A generator's voltage regulator is cast in resin inside this open container, which four M4 screws with 8 mm washers hold from above at 108 x 50.5 mm. From the middle of that pattern and the mounting face, it carries a 94 x 63 mm board with its underside at 18.9 mm and 2.5 mm holes at 80 x 56 mm, resin up to 24.5 mm, and below it a 90 mm long heat sink with its flat top at 10.5 mm and an upstand from y = -34.8 outwards, with its top at 24.1 mm. M3 screws at x = -38 and 22, y = -14 and 0 clamp the sink over a 73 x 37 x 2 mm sponge gasket with 8 mm screw holes, to be squeezed by a third, round a 44 x 29 mm opening, both centred at (-8, -9); 20,000 a year are needed, rated V-0, for 60 °C air.

The container must hold liquid resin, locate the board and press the gasket evenly. PC-ABS V0 shrinks little, so a moulded floor stays flat. Its weakness is heat, so the sink's temperature needs testing.

Walls are about 2 mm. The room is 96 x 65 mm at the top, with 1° of draft. Six ledges and four posts carry the board 6.4 mm above the floor, and 2 mm pegs enter its holes.

The gasket's recess is 1.35 mm deep, and the floor steps up above it to stay 2 mm thick. A 7.2 mm boss round each M3 screw bears on the sink, so the squeeze doesn't depend on tightening.

The legs are hollow, with wells that narrow from 8.7 to 8.3 mm and still pass the washers. Each foot is 2.5 mm thick. Wells, window and holes all lie along the pull, so the mould needs no slides.

CAD program (CadQuery, mm):

```python
"""Tray."""

import cadquery as cq

LENGTH, WIDTH, HEIGHT, CORNER_R = 121, 81, 26.5, 4
WALL, DRAFT, RIB_DRAFT = 2, 1, 0.5
ROOM_L, ROOM_W, TUB_Z = 96, 65, 10.5
RIM_Z = HEIGHT - WALL
FLOOR_Z = TUB_Z + WALL
LEG_PITCH, LEG, LEG_CHAMFER, LEG_R, WELL_D = (108, 50.5), (13, 13.4), 3, 3, 8.7
FOOT_T, FOOT_HOLE = 2.5, 4.5  # ISO 273 clearance for the generator's M4 screws, on ISO 7092 washers 8 across
CHEEK_T, CHEEK_OUT = 1.8, 2.2  # ribs that flank the ends of the heat sink, clear of it
CHEEK_BACK, ROOT_R = 11, WALL / 2  # where they end, and the blend under the rim
POST_PITCH, POST_D, PEG_D = (80, 56), 3.8, 2  # locate the board
LEDGE_PITCH, LEDGE_T, LEDGE_OUT = 25, 1.2, 2.6  # carry the board's long edges
WINDOW, WINDOW_R, WINDOW_AT = (44, 29), 1.5, (-8, -9)  # the power devices reach the sink through the floor
GASKET = (73, 37)
GASKET_R = 3
GASKET_SEAT = 1.35
GASKET_HOLE = 8
SINK_L = 90
SINK_Y = -34.8
FIN_PITCH = 3.5
LOWER_FIN_Y = -35
BANDS_Y = [LOWER_FIN_Y + k * FIN_PITCH for k in (6, 10)]
SCREW_HOLE = 3.4
TRAY_SCREW_X = [WINDOW_AT[0] + side * 30 for side in (-1, 1)]  # clear of the live leads under the board
TRAY_SCREWS = [(x, y) for y in BANDS_Y for x in TRAY_SCREW_X]
BOARD_T = 1.6
BOARD_TOP = 20.5
BOARD_Z = BOARD_TOP - BOARD_T


def level(z):
    return cq.Workplane("XY", origin=(0, 0, z))


def rounded_rect(length, width, radius, centers=((0, 0),)):
    return cq.Sketch().push(list(centers)).rect(length, width).reset().vertices().fillet(radius).reset()


def under_rim(outline, depth, draft):
    """An oversize plate for the rim, and what hangs from it, blended at its root."""
    root = cq.selectors.BoxSelector(
        (-LENGTH / 2 - 0.5, -WIDTH / 2 - 0.5, RIM_Z - 0.1),
        (LENGTH / 2 + 0.5, WIDTH / 2 + 0.5, RIM_Z + 0.1),
    )
    return (
        level(RIM_Z)
        .box(LENGTH + 2 * WALL, WIDTH + 2 * WALL, WALL, centered=(True, True, False))
        .union(level(RIM_Z).placeSketch(outline).extrude(-depth, taper=draft))
        .edges(root)
        .fillet(ROOT_R)
    )


def make_tray():
    rim = rounded_rect(LENGTH, WIDTH, CORNER_R)
    tub = rounded_rect(ROOM_L + 2 * WALL, ROOM_W + 2 * WALL, 2.6)
    # Eight-sided legs, flush with the rim's ends
    legs = (
        cq.Sketch()
        .rarray(*LEG_PITCH, 2, 2)
        .rect(*LEG)
        .reset()
        .vertices()
        .chamfer(LEG_CHAMFER)
        .reset()
        .vertices()
        .fillet(LEG_R)
        .reset()
    )
    tray = (
        level(RIM_Z)
        .placeSketch(rim)
        .extrude(WALL, taper=DRAFT)
        .faces(">Z")
        .edges()
        .fillet(0.5)
        .union(level(RIM_Z).placeSketch(rim).extrude(-RIM_Z))
        .intersect(under_rim(tub, RIM_Z - TUB_Z, DRAFT).union(under_rim(legs, RIM_Z, RIB_DRAFT)))
    )

    # Cheeks and the tub's room
    cheek_l = CHEEK_BACK - SINK_Y + CHEEK_OUT
    cheek_x = (SINK_L + CHEEK_T + 0.6) / 2
    cheeks = rounded_rect(
        CHEEK_T, cheek_l, 0.6, [(side * cheek_x, CHEEK_BACK - cheek_l / 2) for side in (-1, 1)]
    )
    room = rounded_rect(ROOM_L, ROOM_W, 0.8)
    floor_edges = cq.selectors.BoxSelector(
        (-ROOM_L / 2, -ROOM_W / 2, FLOOR_Z - 0.1), (ROOM_L / 2, ROOM_W / 2, FLOOR_Z + 0.1)
    )
    tray = (
        tray.union(level(RIM_Z).placeSketch(cheeks).extrude(TUB_Z - CHEEK_OUT - RIM_Z, taper=RIB_DRAFT))
        .cut(level(HEIGHT).placeSketch(room).extrude(FLOOR_Z - HEIGHT, taper=DRAFT))
        .edges(floor_edges)
        .fillet(0.5)
    )

    # Screw wells
    tray = tray.cut(
        level(HEIGHT).rarray(*LEG_PITCH, 2, 2).circle(WELL_D / 2).extrude(FOOT_T - HEIGHT, taper=RIB_DRAFT)
    ).cut(level(-1).rarray(*LEG_PITCH, 2, 2).circle(FOOT_HOLE / 2).extrude(HEIGHT + 2))

    # Ledges, posts and pegs for the board
    tray = (
        tray.union(
            level(FLOOR_Z)
            .rarray(LEDGE_PITCH, ROOM_W - LEDGE_OUT + 1, 3, 2)
            .rect(LEDGE_T, LEDGE_OUT + 1)
            .extrude(BOARD_Z - FLOOR_Z, taper=DRAFT)
        )
        .union(
            level(FLOOR_Z)
            .rarray(*POST_PITCH, 2, 2)
            .circle(POST_D / 2)
            .extrude(BOARD_Z - FLOOR_Z, taper=DRAFT)
        )
        .union(level(BOARD_Z).rarray(*POST_PITCH, 2, 2).circle(PEG_D / 2).extrude(BOARD_T))
    )

    # The floor steps up over the gasket; a boss round each screw bears on the sink
    step = rounded_rect(GASKET[0] + 2 * WALL, GASKET[1] + 2 * WALL, GASKET_R + WALL, [WINDOW_AT])
    return (
        tray.union(level(FLOOR_Z).placeSketch(step).extrude(GASKET_SEAT, taper=DRAFT))
        .cut(level(TUB_Z).placeSketch(gasket_outline(0.4)).extrude(GASKET_SEAT))
        .cut(level(TUB_Z).placeSketch(floor_openings()).extrude(GASKET_SEAT + WALL))
    )


def gasket_outline(play=0):
    return (
        rounded_rect(GASKET[0] + 2 * play, GASKET[1] + 2 * play, GASKET_R + play, [WINDOW_AT])
        .push(TRAY_SCREWS)
        .circle(GASKET_HOLE / 2 - play, mode="s")
        .reset()
    )


def floor_openings():
    return rounded_rect(*WINDOW, WINDOW_R, [WINDOW_AT]).push(TRAY_SCREWS).circle(SCREW_HOLE / 2).reset()


result = make_tray()
```
